Five copper commutator bars have to be held, insulated from each other and from a 3.175 mm steel shaft, at up to 6,200 rpm. They stand 72 degrees apart with 0.4 mm gaps and form an 8 mm track; measured from the end that faces the armature, their soldering lugs leave at 0.5 to 1.1 mm and reach a radius of 7 mm, their inner faces lie at a radius of 3.5 mm, and their bent tips reach in to a radius of 2.6 mm and end at 9.4 mm. A brass spacer turns 10.65 mm from the same end, two carbons press on the track with 0.85 N each, and coil leads are soldered to the lugs; the motor is built 50,000 times a year.

Soldering heat decides the resin: PPS with 40% glass keeps its shape while the leads are joined. It is moulded round the five bars, which places and locks them in one shot.

A band 10.6 mm across and 2.5 mm long encloses the roots of the lugs and leaves 1.7 mm of each free for the wire. At the other end the body runs on to 10.2 mm, 0.8 mm past the bent tips. This buries them and closes the end towards the brass spacer.

Between the bars the resin lies 0.25 mm below the track, so the carbons touch copper only. About 1.9 mm of resin separates the bars from the shaft along the track, and about 1 mm at the bent tips.

The bore is reamed to 3.16 mm, up to 0.015 mm tight. The hub carries only brush friction, about 2 mN m, so the press fit needs no key.

The model, in CadQuery:

```python
"""Commutator hub."""

from math import cos, radians, sin, sqrt, tan
import cadquery as cq

FIRM = 0.015
ROTOR_SHAFT_D = 3.175
POLES = 5
COMMUTATOR_D, BAR_T, BAR_L, BAR_GAP, RISER_W, RISER_R = 8, 0.61, 7.8, 0.4, 1.8, 7
SKIM, CLAW_L = 0.1, 1.1  # turned off the track of the finished armature; each bar's end dips into the resin at 45 degrees
HUB_L, HUB_NOSE, HUB_BAND_D, HUB_BAND_L, UNDERCUT = 10.2, 0.5, 10.6, 2.5, 0.25
HUB_BORE = ROTOR_SHAFT_D - FIRM


def polar(r, angle):
    return r * cos(radians(angle)), r * sin(radians(angle))


def sector(outer_r, angle, gap, height):
    """A wedge about +x, reaching past outer_r; its sides stand back by half the gap."""
    apex = gap / 2 / sin(radians(angle / 2))
    x, y = polar(4 * outer_r, angle / 2)
    return (
        cq.Workplane("XY")
        .polyline([(apex, 0), (apex + x, -y), (apex + x, y)])
        .close()
        .extrude(height)
    )


def corner(x, y):
    return cq.selectors.NearestToPointSelector((x, y, 0))


def bar_section(riser_r=RISER_R, claw_l=CLAW_L):
    r = COMMUTATOR_D / 2 + SKIM
    knee, (tip_r, tip_z), slant = BAR_L - BAR_T * tan(radians(22.5)), (r - claw_l, BAR_L + claw_l), BAR_T / sqrt(2)
    points = [
        (r - BAR_T, 0),
        (riser_r, 0),
        (riser_r, BAR_T),
        (r, BAR_T),
        (r, BAR_L),
        (tip_r, tip_z),
        (tip_r - slant, tip_z - slant),
        (r - BAR_T, knee),
    ]
    return (
        cq.Sketch()
        .polygon(points + points[:1])
        .vertices(corner(r, BAR_T) + corner(r - BAR_T, knee))
        .fillet(BAR_T)
        .reset()
        .vertices(corner(r - BAR_T, 0) + corner(r, BAR_L))
        .fillet(2 * BAR_T)
        .reset()
    )


def make_bar():  # a commutator bar with its riser and its claw
    profile = cq.Workplane("XZ").placeSketch(bar_section()).revolve(360, (0, 0, 0), (0, 1, 0))
    return (
        sector(COMMUTATOR_D, 360 / POLES, BAR_GAP, BAR_L - 3 * BAR_T)
        .translate((0, 0, 2 * BAR_T))
        .union(cq.Workplane("XY").box(RISER_R, RISER_W, HUB_L, centered=(False, True, False)))
        .intersect(profile)
    )


bar = make_bar().translate((0, 0, HUB_NOSE))
hub = (
    cq.Workplane("XY")
    .circle(COMMUTATOR_D / 2 - UNDERCUT)
    .circle(HUB_BORE / 2)
    .extrude(HUB_L)
    .union(cq.Workplane("XY").circle(HUB_BAND_D / 2).circle(HUB_BORE / 2).extrude(HUB_BAND_L))
)
for k in range(POLES):  # a seat for each bar, 72 degrees apart
    hub = hub.cut(bar.rotate((0, 0, 0), (0, 0, 1), k * 360 / POLES))

result = hub
```
